The user turns this front half of a drill chuck's sleeve to open and close three jaws, and the jaws wedge against its inside. Positions run forward from its rear face.

- Rear sleeve half: a flat shoulder at 0, 38.6 mm outside; a 36.19 mm pilot 1.8 mm long; then an M36 x 1 thread from 3.4 to 7.8 mm.
- Jaws: three at 120°, with rounded backs that slope at 20° to the axis. The backs run on a cone of 8.2 mm radius at 37 mm, widening rearward. Wide open, the jaws' corners reach 17.15 mm radius between 8 and 10 mm.
- Jaw guide: the slotted core that carries the jaws and turns with the hood. It is 31.46 mm outside from 1.9 to 16.2 mm, then tapers close inside the jaws' cone to 36.6 mm.
- Load: 15 kN forward and 30 kN radial over the three jaws.
- Hand torque is 5 Nm, in gloves. A 6 mm bar must get a hold if the chuck jams.
- Swarf that gets in must be able to leave.
- Outside diameter is 48 mm at most, and weight matters.
- 20,000 a year.

Hardened jaws slide on the cone under 30 kN, so it needs a hard, ground face on a tough wall. I turn the hood from 16MnCr5 bar and case-harden it. The seating face, pilot and cone are ground in one holding, so the cone runs true to the rear half. The cone is open at both ends for the wheel.

The bore behind the cone is 34.9 mm, which clears the open jaws' corners by 0.3 mm. With 38.6 mm outside, the wall there is about 1.9 mm, and it thickens forward where the jaws press. On a 13 mm shank the hoop load is 30 / 2π = 4.8 kN over some 75 mm², about 65 MPa before bending.

A diamond knurl, 39.4 mm over its crests, gives gloves a hold. One 6.5 mm cross-hole through both walls takes the bar and lets swarf out. It lies at 11.5 mm because of the rear half's thread, which reaches 7.8 mm: at 10 mm the hole would start at 6.75 mm, which would leave 5.45 mm for a 6 mm bar and stop it less than 2 mm deep. At 11.5 mm it clears the thread by 0.45 mm, and the bar goes up to 4 mm in, as far as the jaw guide; a jaw that happens to lie under the hole loses about 1 mm of its 15 mm seat on a 13 mm shank. The nose tapers to 31 mm to save weight.

The model, in build123d:

```python
"""Hood."""

from math import cos, radians, sin, tan
from build123d import *

OPEN_L, SHUT_L = 80.2, 89.3  # spindle face to nose, and to the jaw tips
CONE = 20  # half-angle of the jaw seat
SLOPE = tan(radians(CONE))
GAP, SEAM = 0.2, 0.2  # ahead of the chuck's rear ring, and the chamfers where hood and rear half meet
EDGE = 0.3
LEVER_HOLE_D = 6.5
KNURL_FLANK = 20  # slope of a knurl's diamonds along the axis
RING_Z = 7
RING_L = 14
SHELL_Z = RING_Z + RING_L + GAP
SLEEVE_D = 38.6
BAND_END = 22
PILOT_BORE = 36.2
THREAD_D = 36
TIP_R = 4.9
HOOD_Z = SHELL_Z + BAND_END  # screwed against the rear half's shoulder with 60 Nm
HOOD_L = OPEN_L - HOOD_Z
KNURL_D, KNURL_Z, HOOD_DIAMONDS, HOOD_ROWS, HOOD_ROW_PITCH = 39.4, 2.6, 120, 20, 0.9
HOOD_KNURL = KNURL_D, KNURL_Z, HOOD_DIAMONDS, HOOD_ROWS, HOOD_ROW_PITCH
NOSE_Z, NOSE_D, NOSE_CHAMFER = 25.2, 31, 0.6
HOOD_HOLE_Z = 11.5  # a bar passes ahead of the rear half's thread, which ends at 7.8
HOOD_BORE, HOOD_PILOT_L, HOOD_THREAD_END = 34.9, 3, 8.2
MOUTH_R = TIP_R + (SHUT_L - OPEN_L) * SLOPE
SEAT_Z = HOOD_L - (HOOD_BORE / 2 - MOUTH_R) / SLOPE


def polar(r, angle):
    return r * cos(radians(angle)), r * sin(radians(angle))


def half_section(*corners):
    """A face to revolve about z, from corners (diameter, z) or (diameter, z, fillet radius)."""
    with BuildSketch(Plane.XZ) as section:
        Polygon(*[(c[0] / 2, c[1]) for c in corners], align=None)
        for d, z, r in (c for c in corners if len(c) == 3):
            fillet(section.vertices().sort_by_distance((d / 2, z, 0))[0], r)
    return section.sketch


def radial(angle, r, z):
    """A plane on the side of a round piece; its normal points outward."""
    return Plane((*polar(r, angle), z), x_dir=(0, 0, 1), z_dir=(*polar(1, angle), 0))


def knurl(d, z, diamonds, rows, pitch):
    """A cylinder from z up, covered with diamonds: crests and roots take turns, round it and along it."""
    def corner(i, row):
        return (*polar(d / 2 - depth * ((i + row) % 2), 180 * i / diamonds), z + row * pitch)

    depth, steps = pitch * tan(radians(KNURL_FLANK)), range(2 * diamonds)
    outlines = [[corner(i, row) for i in steps] for row in (0, rows)]
    for row in range(rows):
        for i in steps:
            root, crest = (i, i + 1) if (i + row) % 2 else (i + 1, i)
            outlines += [[corner(root, row), corner(crest, row + 1), top] for top in (corner(crest, row), corner(root, row + 1))]
    return Solid(Shell([Face(Wire.make_polygon(outline)) for outline in outlines]))


with BuildPart() as hood:
    revolve(half_section((0, 0), (SLEEVE_D - 2 * SEAM, 0), (SLEEVE_D, SEAM), (SLEEVE_D, NOSE_Z),
                         (NOSE_D, HOOD_L - NOSE_CHAMFER), (NOSE_D - 2 * NOSE_CHAMFER, HOOD_L), (0, HOOD_L)), Axis.Z)
    add(knurl(*HOOD_KNURL))
    revolve(half_section(  # pilot, thread, bore and jaw seat
        (0, 0), (PILOT_BORE + 2 * SEAM, 0), (PILOT_BORE, EDGE), (PILOT_BORE, HOOD_PILOT_L), (THREAD_D, HOOD_PILOT_L),
        (THREAD_D, HOOD_THREAD_END), (HOOD_BORE, HOOD_THREAD_END), (HOOD_BORE, SEAT_Z),
        (2 * MOUTH_R + EDGE * SLOPE, HOOD_L - EDGE / 2), (2 * MOUTH_R + EDGE, HOOD_L), (0, HOOD_L)), Axis.Z, mode=Mode.SUBTRACT)
    with Locations(radial(0, 0, HOOD_HOLE_Z)):  # swarf and lever holes
        Hole(LEVER_HOLE_D / 2)

result = hood.part
```
